This is the straight bar that dishes stand on in an oven rack. Each rack has 13 of them, so 390,000 a year.

It lies across the top of two round steel bars, 6 mm in diameter, whose axes are 330 mm apart, and is fixed to both for good. Its neighbours are 25 mm away on each side. Its ends must not stand out past the bars' outer faces, where hands and cloths pass.

With the load spread, it carries 3.3 N along its length and may sag 3 mm. Under a single dish it carries 6.25 N over the middle 200 mm. All this is at 250 °C. Keep each one under 25 g. It touches food and must not rust.

At 390,000 a year this should be plain wire from coil, straightened and sheared with no bends. I use C9D steel, reckoned as S355, which resistance welds straight onto the bars, and plate it with nickel and chromium after welding.

The diameter is 3 mm. With free ends, and E = 185 GPa at 250 °C, it sags 2.1 mm under 3.3 N; 2.5 mm wire would sag 4.4 mm, and 4 mm wire would weigh about 33 g against 18.5 g. The single dish gives 136 MPa, where hot steel yields near 250 MPa.

Each weld sinks the rod 0.6 mm into its seat on the bar. The rod is cut at 342 mm, 6 mm past each bar's axis, so that it can be cropped after welding. The crop slopes 35 degrees, down towards the bar, and passes 1.8 mm beyond the bar's axis at mid-wire. Even the longest point, at the underside, stays within the bar's 3 mm radius. A 0.5 mm swaged edge removes the sharpness.

The part in FreeCAD (millimetres):

```python
"""Rod."""

from math import radians, tan

import FreeCAD as App
import Part
from FreeCAD import Vector

FRAME_WIRE = 6  # the two bars that the rod lies on
ROD_WIRE = 3
SET_DOWN = 0.2  # of the wire's diameter; all of it is drawn in the wire and none in the bar
FLASH = 0.5  # metal squeezed out beside the wire
DEPTH = 330
CUT_OVERHANG = 6  # past the bar's axis, as laid in the jig
OVERHANG = 1.8  # as cropped after welding
CROP_ANGLE = 35  # off square, sloping down to the bar
SWAGE_R = 0.5
ROD_Z = (FRAME_WIRE + ROD_WIRE) / 2 - SET_DOWN * ROD_WIRE

wire = Part.makeCylinder(
    ROD_WIRE / 2,
    DEPTH + 2 * CUT_OVERHANG,
    Vector(0, -CUT_OVERHANG, ROD_Z),
    Vector(0, 1, 0),
)

# Shears the grid wire at a slant outside each bar, and swages the cut round.
slant = ROD_WIRE * tan(radians(CROP_ANGLE))
profile = [
    Vector(-ROD_WIRE, -OVERHANG - slant, ROD_Z - ROD_WIRE),
    Vector(-ROD_WIRE, DEPTH + OVERHANG + slant, ROD_Z - ROD_WIRE),
    Vector(-ROD_WIRE, DEPTH + OVERHANG - slant, ROD_Z + ROD_WIRE),
    Vector(-ROD_WIRE, -OVERHANG + slant, ROD_Z + ROD_WIRE),
]
cropped = Part.Face(Part.makePolygon(profile + profile[:1])).extrude(
    Vector(2 * ROD_WIRE, 0, 0)
)
rod = wire.common(cropped).Solids[0]
ends = [f for f in rod.Faces if isinstance(f.Surface, Part.Plane)]
rod = rod.makeFillet(SWAGE_R, [e for f in ends for e in f.Edges])

# At each crossing a collar of flash, and the bar's seat in the wire.
collars = [
    Part.makeSphere(
        ROD_WIRE / 2 + FLASH, Vector(0, y, FRAME_WIRE / 2 - SET_DOWN * ROD_WIRE)
    )
    for y in (0, DEPTH)
]
seats = [
    Part.makeCylinder(
        FRAME_WIRE / 2, 2 * ROD_WIRE, Vector(ROD_WIRE, y, 0), Vector(-1, 0, 0)
    )
    for y in (0, DEPTH)
]

result = rod.fuse(collars).cut(seats).removeSplitter()
Part.show(result)
```
